- The fixed axle on which a binocular folds. The focus shaft runs through it.
- Datum: top face of the upper outer knuckle; depths run down from it.
- Upper outer knuckle: hole 10.5 mm, 2.7 thick, in which the axle must sit fast. A 2 mm pin hole lies 7.6 from the axis. Above it is a recess 18.6 across.
- Slit brass cone: bore 10, depth 2.7 to 4.8. Lower brass cone: bore 10.03, depth 47.2 to 53.4.
- Nut M10 x 0.75, depth 54.2 to 57, pulling 240 N through a spring.
- Focus shaft: brass, 7.96 mm, turning inside over the full length. Its 18 mm head bears on the axle's top with up to 130 N.
- Friction at the upper cone tries to turn the axle with 0.5 N m.
- Goes in from above; greased, exposed to damp.
- One per binocular, 20,000 a year.

A brass shaft turns inside it, in damp, so it is stainless steel 303, turned from bar, reamed 8 mm through and blackened.

The shank is 10 mm and passes freely through the 10.5 knuckle. Only the last 2.5 mm under the head is thicker, so the pressing is short. Its first 0.5 mm is a lead, tapering from 10.3 to 10.53 mm, because a square edge at 10.53 would shave the aluminium knuckle. The other 2 mm is 10.53, a light press fit. A pin through a 2.1 mm hole in the head backs it up: 500 N mm at 7.6 mm is 66 N.

The head is 18.4 across and 1.5 thick. It takes the nut's pull, and its top is the thrust face of the focus shaft. A shallow cone cut from 8 to 14 mm keeps the contact on the outer ring, where friction has a steady radius.

The wall is 1 mm, and about 0.5 under the thread. There 240 N over 14.5 mm² is only 17 MPa. The thread runs from the foot to 52.9 mm depth, so the nut has way to adjust the spring.

CAD program (OpenSCAD, mm):

```openscad
// Hinge axle, upright, with its foot at z = 0. The brief's datum is the underside of the head, at z = 56.8.
// ARM_TOP and AXLE_Z are the heights of that datum and of the foot in the whole binocular.

$fn = 96;
eps = 0.1;

BREAK = 0.2;
ARM_T = 6;
ARM_TOP = 71;
LAP_R = 9.3;
LAP_GAP = 0.6;
OUTER_LAP = ARM_TOP - ARM_T / 2 + LAP_GAP / 2;
AXLE_D = 10;
AXLE_SEAT = 10.5;
LEAD_D = 10.3;  // the seat's lead enters the knuckle freely
LEAD_H = 0.5;
AXLE_Z = 14.2;
AXLE_HEAD = 1.5;
PIN_D = 2;
AXLE_PIN = 7.6;
SHAFT_D = 8;
THRUST_D = 14;
SHAFT_SEAT = ARM_TOP + AXLE_HEAD;

length = SHAFT_SEAT - AXLE_Z;
seat_low = OUTER_LAP + 0.2 - AXLE_Z;
head_low = ARM_TOP - AXLE_Z;
axle_r = AXLE_D / 2;
seat_r = (AXLE_SEAT + 0.03) / 2;
lead_r = LEAD_D / 2;
head_r = LAP_R - 0.1;
bore_r = SHAFT_D / 2;

// [radius, height] from the foot up, with the edges of the foot and the head broken and a lead on the seat
outside = [
    [axle_r - BREAK, 0],
    [axle_r, BREAK],
    [axle_r, seat_low],
    [lead_r, seat_low],
    [seat_r, seat_low + LEAD_H],
    [seat_r, head_low],
    [head_r - BREAK, head_low],
    [head_r, head_low + BREAK],
    [head_r, length - BREAK],
    [head_r - BREAK, length],
];
inside = [
    [bore_r + BREAK, 0],
    [bore_r, BREAK],
    [bore_r, length - 0.3],
    [THRUST_D / 2, length],
];

module axle() {
    difference() {
        rotate_extrude()
            polygon(concat(outside, [for (i = [len(inside) - 1 : -1 : 0]) inside[i]]));
        translate([AXLE_PIN, 0, head_low - eps])
            cylinder(d = PIN_D + 0.1, h = length - head_low + 2 * eps);
    }
}

axle();
```
